This is the outer skin of the panning half of a barrel-shaped camera mount, 1,000 a year, for hard outdoor use. It slides along the barrel over a finished chassis and meets the other half at 59 mm diameter. From the seam's middle on the barrel's axis: a 55 mm skirt on the chassis reaches from 0.6 to 3.75 mm; a 22 mm bearing hub stands on the vertical pan axis at 16.3 mm, its face 25 mm below the barrel's axis; a keel 6.8 mm wide runs on from that face to 40 mm and can take screws. The tripod foot enters from below with a 19.7 mm spigot, whose O-ring needs a 20.1 mm bore, and its rim lies 31.7 mm below the barrel's axis. A battery pack of 19.6 × 36.4 mm, centred at 45.2 mm, slides in from behind until its nose is 17.8 mm in front of the axis; an 8 mm wide latch on its seam side, whose outer face is at 33 mm, hooks behind the skin. A rib 1.8 mm wide along the pack's upper corner on that side stands out 1.2 mm, so that the pack goes in one way only. The chassis carries the camera's load.

Since the housing must slide over a full chassis, it is one deep cup, injection moulded in PC-ABS with split jaws and then painted. The 1.8 mm skin narrows toward the closed end, which also frees it from the core.

The mouth centres on the chassis's skirt with 0.11 to 0.16 mm of play all round. The bearing hub's corners lie √(25² + 11²) = 27.3 mm from the axis, more than the cup's inside radius there. A relief of 27.4 mm radius lets them pass and thins the wall to 1.1 mm locally. Two countersunk M2 screws go up through a flat pad into the keel.

A boss below holds the drafted bore, with a lead-in for the O-ring. The gate is on its rim, where the foot hides it.

The pack has 0.15 mm of play. Two ribs guide it, and two more stop it and take the thumb's push. The opening's edge is rounded to 0.4 mm where it meets the skin at a slant. It has no gasket, so rain can enter there.

The part in FreeCAD (millimetres):

```python
"""Base housing.

The origin is the seam's middle on the barrel's axis, which is also the tilt axis.
The housing lies toward -x, its back toward +y and the tripod foot toward -z.
"""

import math
import FreeCAD as App
import Part
from FreeCAD import Vector

PAN_X = -16.3  # pan axis from the seam
HALF = 60
BARREL_R = 29.5
CROWN, CROWN_X = 420, -5  # radius of the flank's arc, and where it is highest: for this half 5 mm beyond the seam, at x = +5
DOME = 60  # radius of the ends
EDGE = 5.5
WALL = 1.8
SEAM = 0.75  # from the middle of the seam to each housing
DRAFT = 1
BOSS_R, BOSS_BLEND = 12.3, 3
BOSS_BORE = 20.1
LOW_BOSS = 31
LOW_CONE = 30
BASE_SCREWS = [(-31, 27.6), (-36.5, 27.1)]  # underneath: x, and their heads below the tilt axis
RELIEF_X, RELIEF_R, RELIEF_W = -23.5, 27.4, 24  # lets the frame's hub into the base housing
PAN_BEARING_Z = (-25, -15)
KEEL_W = 6.8
CELL_D = 16.8
PACK_X = -45.2
PACK_FRONT = -17.8
PACK_JOINT = 16.6
PACK_R = 9.8
PACK_PLAY = 0.15
PACK_DRAFT = 0.5
KEY_W = 1.8
KEY_H = 1.2
MOUTH_EDGE = 0.4  # radius round the pack's opening
NAIL_R, NAIL_ANGLE = 20, 44  # a step in the end wall beside the pack: its floor from the tilt axis, and the angle between its flanks
PACK_STOP_X, PACK_STOP_Y, PACK_STOP_Z, GUIDE_Z, RIB_T = -44, PACK_FRONT - 0.4, 11, 6, 1.2
LATCH_W = 8
LATCH_GAP = 1.1
LATCH_T = 1.3
LATCH_Y = 25.5
LATCH_X = PACK_X + PACK_R + LATCH_GAP + LATCH_T  # the arm's outer face
SCOOP_L, SCOOP_DEPTH = 3, 0.85  # for the fingernail, beside the latch
ORIGIN = Vector(0, 0, 0)
X_AXIS, Y_AXIS, Z_AXIS = Vector(1, 0, 0), Vector(0, 1, 0), Vector(0, 0, 1)


def polygon(points):
    """A closed wire through the points."""
    return Part.makePolygon(points + points[:1])


def rounded(centres, r, y):
    """A closed outline across y, r away from two or four centres (x, z)."""
    turn = 2 * math.pi / len(centres)
    arcs = []
    for i, (x, z) in enumerate(centres):
        angles = (i * turn, (i + 0.5) * turn, (i + 1) * turn)
        arcs.append([Vector(x + r * math.cos(a), y, z + r * math.sin(a)) for a in angles])
    edges = []
    for i, arc in enumerate(arcs):
        following = arcs[(i + 1) % len(arcs)]
        edges.append(Part.Arc(*arc).toShape())
        edges.append(Part.LineSegment(arc[2], following[0]).toShape())
    return Part.Wire(edges)


def drafted_block(x0, x1, y0, y1, z0, z1, draft=0.6):
    """A block from x0 to x1, which has its named size at x0 and grows toward x1."""
    wires = []
    for x, more in ((x0, 0), (x1, abs(x1 - x0) * math.tan(math.radians(draft)))):
        wires.append(polygon([
            Vector(x, y0 - more, z0 - more),
            Vector(x, y1 + more, z0 - more),
            Vector(x, y1 + more, z1 + more),
            Vector(x, y0 - more, z1 + more),
        ]))
    return Part.makeLoft(wires, True, True)


def toward(centre, point, r):
    """The point at distance r from the centre, in the direction of another point."""
    return centre + (point - centre).normalize() * r


def barrel(wall=0.0):
    """Half of the barrel, `wall` inside its skin, toward -x. It starts a little across the seam."""
    # the profile lies on the front, away from the pack's opening
    crown = Vector(-CROWN_X, CROWN - BARREL_R, 0)
    dome = Vector(DOME - HALF, 0, 0)

    # centre of the rounded edge between flank and end
    span = (crown - dome).Length
    along = ((DOME - EDGE) ** 2 - (CROWN - EDGE) ** 2 + span ** 2) / (2 * span)
    across = math.sqrt((DOME - EDGE) ** 2 - along ** 2)
    u = (crown - dome).normalize()
    corner = dome + u * along + Vector(-u.y, u.x, 0) * across

    x = -CROWN_X - 1
    start = Vector(x, crown.y - math.sqrt((CROWN - wall) ** 2 - (x - crown.x) ** 2), 0)
    a = toward(crown, corner, CROWN - wall)
    b = toward(dome, corner, DOME - wall)
    end = Vector(wall - HALF, 0, 0)
    profile = Part.Wire([
        Part.LineSegment(Vector(x, 0, 0), start).toShape(),
        Part.Arc(start, toward(crown, (start + a) * 0.5, CROWN - wall), a).toShape(),
        Part.Arc(a, toward(corner, (a + b) * 0.5, EDGE - wall), b).toShape(),
        Part.Arc(b, toward(dome, (b + end) * 0.5, DOME - wall), end).toShape(),
        Part.LineSegment(end, Vector(x, 0, 0)).toShape(),
    ])
    return Part.Face(profile).revolve(ORIGIN, X_AXIS, 360)


def boss(x, rim, cone):
    """The cone of a boss, whose rim lies `rim` below the tilt axis."""
    depth = rim - 23
    solid = Part.makeCone(BOSS_R, BOSS_R + depth * math.tan(math.radians(cone)), depth)
    solid.Placement = App.Placement(Vector(x, 0, -rim), App.Rotation(Z_AXIS, 90))
    return solid


def base_skin():
    skin = barrel().fuse(boss(PAN_X, LOW_BOSS, LOW_CONE))
    # where the boss meets the barrel
    seam = [e for e in skin.Edges if e.BoundBox.ZMin > 0.5 - LOW_BOSS and e.BoundBox.ZMax < -BOSS_R]
    skin = skin.makeFillet(BOSS_BLEND, seam)
    size = 2 * HALF
    return skin.common(Part.makeBox(size, size, size, Vector(-SEAM - size, -HALF, -HALF)))


def pack_prism(inset, y0, y1):
    """The pack's outline, drawn in by `inset`, from y0 to y1. It has its named size at the joint of case and cap."""
    centres = [(PACK_X, CELL_D / 2), (PACK_X, -CELL_D / 2)]
    slope = math.tan(math.radians(PACK_DRAFT))
    return Part.makeLoft([rounded(centres, PACK_R - inset + (y - PACK_JOINT) * slope, y) for y in (y0, y1)], True, True)


def pack_key(inset, y0, y1):
    """A rib along one corner of the pack, so that it goes in one way only."""
    slope = math.tan(math.radians(PACK_DRAFT))
    more = (y1 - PACK_JOINT) * slope - inset
    length, width = PACK_R + KEY_H + more, KEY_W + 2 * more
    wires = []
    for y in (y0, y1):
        less = (y1 - y) * slope
        xa, xb = PACK_X + less, PACK_X + length - less
        za, zb = CELL_D / 2 - width / 2 + less, CELL_D / 2 + width / 2 - less
        wires.append(polygon([Vector(xa, y, za), Vector(xb, y, za), Vector(xb, y, zb), Vector(xa, y, zb)]))
    key = Part.makeLoft(wires, True, True)
    key.rotate(Vector(PACK_X, 0, CELL_D / 2), Y_AXIS, -45)
    return key


def turned(x, points):
    """A solid of revolution round the vertical at x, from points (radius, z)."""
    face = Part.Face(polygon([Vector(x + r, 0, z) for r, z in points]))
    return face.revolve(Vector(x, 0, 0), Z_AXIS, 360)


def boss_bore(x, rim):
    """The bore of a boss, with half a degree of draft and a lead-in for the foot."""
    r, slope = BOSS_BORE / 2, math.tan(math.radians(0.6))
    return turned(x, [(0, -rim), (r + 0.3, -rim), (r + slope, 0.7 - rim), (r - 9 * slope, 11 - rim), (0, 11 - rim)])


def belly_holes(places):
    """Countersunk holes for M2 screws from below."""
    pin = [(0, -4), (2.4, -4), (2.28, 0), (1.2, 1.08), (1.15, 4), (0, 4)]
    return [turned(x, [(r, z - sink) for r, z in pin]) for x, sink in places]


def room(pad_x, pad_z, pad_w):
    """The inside of a housing. From pad_x on, a flat pad at the bottom takes the chassis."""
    pad = drafted_block(pad_x, pad_x - 22, -pad_w / 2, pad_w / 2, pad_z - 4, pad_z)
    return barrel(WALL).cut(pad)


def hub_relief():
    length = -SEAM - RELIEF_X
    cone = Part.makeCone(RELIEF_R, RELIEF_R + length * math.tan(math.radians(0.55)), length, Vector(RELIEF_X, 0, 0), X_AXIS)
    return cone.common(drafted_block(RELIEF_X, -SEAM, -RELIEF_W / 2, RELIEF_W / 2, -BARREL_R, 0, DRAFT))


def pack_guides():
    """Two ribs on the end wall, along which the pack slides."""
    x = PACK_X - PACK_R + 0.5
    pack = pack_prism(-PACK_PLAY - 0.05, -2 * BARREL_R, 2 * BARREL_R)
    return [
        drafted_block(x, x - PACK_R, -BARREL_R, BARREL_R, z - RIB_T / 2, z + RIB_T / 2).cut(pack)
        for z in (-GUIDE_Z, GUIDE_Z)
    ]


def base_room():
    """Two ribs stop the pack, and take the thumb's push."""
    inside = room(BASE_SCREWS[0][0] + 4, PAN_BEARING_Z[0] - 0.1, KEEL_W).fuse(hub_relief())
    stops = [
        drafted_block(PACK_STOP_X, -HALF, PACK_STOP_Y - 12, PACK_STOP_Y, z - RIB_T / 2, z + RIB_T / 2)
        for z in (-PACK_STOP_Z, PACK_STOP_Z)
    ]
    for rib in stops + pack_guides():
        inside = inside.cut(rib)
    return inside


def latch_notch(beyond):
    """The way of the latch's arm through the housing, `beyond` its outer face."""
    r = 0.4
    x1 = LATCH_X + beyond - r
    x0 = LATCH_X + beyond - PACK_R + r
    z = (LATCH_W + 1.2) / 2 - r
    centres = [(x1, z), (x0, z), (x0, -z), (x1, -z)]
    more = (BARREL_R - LATCH_Y + 2) * math.tan(math.radians(PACK_DRAFT))
    return Part.makeLoft([rounded(centres, r, LATCH_Y - 2), rounded(centres, r + more, BARREL_R)], True, True)


def nail_step():
    """Its flanks stand square to the skin, and its floor stays within the wall, which is shut behind it."""
    flank = Part.Face(polygon([
        Vector(-HALF, NAIL_R, 0),
        Vector(PACK_X, NAIL_R, 0),
        Vector(PACK_X, BARREL_R, 0),
        Vector(-HALF, BARREL_R, 0),
    ]))
    flank.rotate(ORIGIN, X_AXIS, -NAIL_ANGLE / 2)
    return flank.revolve(ORIGIN, X_AXIS, NAIL_ANGLE)


def base_outside():
    """The base housing before it is hollowed."""
    solid = base_skin().cut(pack_prism(-PACK_PLAY, 8, BARREL_R))
    mouth = [e for e in solid.Edges if e.BoundBox.YMin > PACK_JOINT and e.BoundBox.XMax < PAN_X - BOSS_R]
    solid = solid.makeFillet(MOUTH_EDGE, mouth)  # blunts the edge where the opening meets the skin at a slant
    solid = solid.cut(pack_key(-PACK_PLAY, 8, BARREL_R))
    solid = solid.cut(latch_notch(PACK_PLAY))
    solid = solid.cut(latch_notch(SCOOP_L).cut(barrel(SCOOP_DEPTH)))  # a fingernail presses the latch from here
    return solid.cut(nail_step())  # and lifts the pack from here


def base_pins():
    return [boss_bore(PAN_X, LOW_BOSS), *belly_holes(BASE_SCREWS)]


housing = base_outside()
for tool in [base_room(), *base_pins()]:
    housing = housing.cut(tool)

result = housing
Part.show(result)
```
